- Holds one end of a hot resistor tube in line and insulates it from a live metal frame.
- Tube: 50 mm outside, 35 mm bore, end ground square. Its terminal band starts 11 mm from that end.
- Frame: flat, with a 1 mm washer of 36 mm diameter in front of it. An 11 mm metal bush on the frame reaches up to 17 mm into the insulator, and an 8 mm steel rod runs on through the tube. Both have the frame's voltage.
- Voltage: 1200 V continuous between band and frame, and half of a 60 kV impulse. That calls for 45 mm of air from band to frame, and from band to rod.
- Load: 640 N of compression along the rod.
- Eight tubes share two stiff frames, so all the stacks must be equally long.
- Neighbouring tubes lie at 80 mm pitch, with cooling air rising between them.
- The element runs up to 375 K above air at 40 °C; outdoor dust and damp get in.
- Sixteen per product, 2400 a year.

Heat, voltage and steady compression together point to porcelain. It is turned leather-hard, glazed and fired. The stress is low: 640 N / (π/4 x (36² - 12²)) = 0.7 MPa at the foot.

The body is 36 mm long. With the 11 mm of bare tube and the 1 mm washer, that puts 48 mm of air between band and frame. A 30 mm body would leave 42 mm, less than the 45 mm required.

Dust and damp make the surface path matter too. Three ribs, 56 mm across and 6 mm thick, stretch it to about 77 mm over the outside of the body. Their edges are round, because sharp ones chip, and 24 mm stays open to the next stack. The last rib also forms the shoulder that the tube's end rests on.

A 33 mm spigot, 18 mm long, centres the tube with 1 mm of play all round. The 12 mm bore clears the bush.

The voltage sets the spigot's length. From the band a flashover can run 11 mm along the tube, 7.5 mm through the dry joint at its end, 18.7 mm along the spigot and round its chamfer, and 11 mm across to the rod. That is 48 mm. A 12 mm spigot would leave 42 mm, 3 mm less than required.

Firing shrinkage varies, so foot and shoulder are left unglazed and ground to length. Then the frames bear on all eight stacks.

The part in build123d (millimetres):

```python
"""End insulator."""

from build123d import *

END_L, END_CORE, END_RIB, END_BORE, SPIGOT_D, SPIGOT_L = 36, 36, 56, 12, 33, 18  # the spigot keeps the band 48 mm from the rod
END_RIB_T = 6
END_RIB_PITCH = 12
CERAMIC_CHAMFER = 1.5
BASE = (Align.CENTER, Align.CENTER, Align.MIN)
CORNER = (Align.MIN, Align.MIN)


def ribbed(core_d, rib_d, length, rib_t, ribs):
    """An insulator body with round-edged ribs at the heights `ribs`."""
    with BuildPart() as body:
        with BuildSketch(Plane.XZ) as section:
            with Locations([(0, z) for z in ribs]):
                SlotOverall(rib_d, rib_t)
            Rectangle(rib_d, length, align=CORNER, mode=Mode.INTERSECT)
            Rectangle(core_d / 2, length, align=CORNER)
            roots = section.vertices().filter_by(lambda v: abs(v.X - core_d / 2) < 0.01 and 0 < v.Y < length - 0.01)
            fillet(roots, rib_t / 3)
        revolve(axis=Axis.Z)
    return body.part


with BuildPart() as end:
    add(ribbed(END_CORE, END_RIB, END_L, END_RIB_T, range(END_L - END_RIB_T // 2, 0, -END_RIB_PITCH)))
    Cylinder(SPIGOT_D / 2, END_L + SPIGOT_L, align=BASE)
    chamfer(end.edges().sort_by(Axis.Z)[-1], CERAMIC_CHAMFER)
    Hole(END_BORE / 2)

result = end.part
```
